A toothed belt that moves a small tray turns round an idler at its front end, and this bracket holds the idler and sets the belt's tension. It mounts on the upright side of a rail beam, which has two M4 threads at heights 48 and 64. The idler's axis is vertical, 17.7 mm out from that side, on an M5 screw with a nut below; its hub is 10 mm high, and the belt runs at height 92, through the hub's middle. The two strands pull rearward with about 60 N together, and the axis must shift 3 mm along the belt. A screen stands 12 mm in front of the axis. With the tray fully out, its belt clamp stops 13 mm behind the axis, and hangs down to height 82. Build rate: 200 a year.

An angle of 3 mm steel, 18 mm wide, is enough. The upright lies on the beam, and the ledge's top is at height 87, which puts the middle of the 10 mm hub at the belt's height. The ledge reaches 28 mm out, past the M5 hole at 17.7.

Tension is set with two slots that run along the belt and give 3.5 mm of travel: the 3 mm asked for, and the screws' play. The pull acts along these slots, so friction must hold it: the upper screw sees 60 × 44 / 16 = 165 N, which a tightened M4 holds with ease. The offset pull also twists the upright with about 1 N m, or 20 MPa in an 18 × 3 mm section.

At 18 mm wide the bracket clears the screen by 3 mm in mid-position and still by 1.25 mm when slid fully forward. It clears the belt clamp by 4 mm, and by 2.25 mm when slid fully back. It is laser-cut, bent once, tumbled and plated.

The part in build123d (millimetres):

```python
"""Idler bracket. Slotted, so that the belt is tensioned from the front."""

import math
from build123d import *

RAIL_X = 80
BEAM_T = 16
BLADE_X = 99
BELT_Z = 92
BELT_PITCH = 2
BELT_BACK = 0.376
PULLEY_TEETH = 20
PULLEY_R = PULLEY_TEETH * BELT_PITCH / (2 * math.pi)
BELT_X = BLADE_X + BELT_BACK + PULLEY_R
IDLER_L, IDLER_BRACKET, IDLER_SCREWS, BELT_SETTING = 10, (28, 18, 3), (48, 64), 3  # the last is the idler's travel, without the screws' play
CLEAR = {2: 2.4, 3: 3.4, 4: 4.5, 5: 5.5, 6: 6.6}
DOWN = (Align.CENTER, Align.CENTER, Align.MAX)
IDLER_Z = BELT_Z - IDLER_L / 2


def bore(d, depth):
    Cylinder(d / 2, depth, align=DOWN, mode=Mode.SUBTRACT)


def bent(points, sheet):
    """The section of a strip along its middle line, bent to a radius of one thickness."""
    with BuildSketch() as section:
        with BuildLine():
            FilletPolyline(*points, radius=1.5 * sheet)
        trace(line_width=sheet)
    return section.sketch


reach, width, sheet = IDLER_BRACKET
with BuildPart() as bracket:
    extrude(Plane.XZ * bent([(sheet / 2, IDLER_SCREWS[0] - 8), (sheet / 2, IDLER_Z - sheet / 2), (reach, IDLER_Z - sheet / 2)], sheet), amount=width / 2, both=True)
    with Locations((BELT_X - RAIL_X - BEAM_T / 2, 0, IDLER_Z)):
        bore(5.2, sheet)
    with BuildSketch(Plane.YZ), Locations(*[(0, z) for z in IDLER_SCREWS]):
        SlotOverall(CLEAR[4] + BELT_SETTING, CLEAR[4])
    extrude(amount=sheet, mode=Mode.SUBTRACT)

result = bracket.part
```
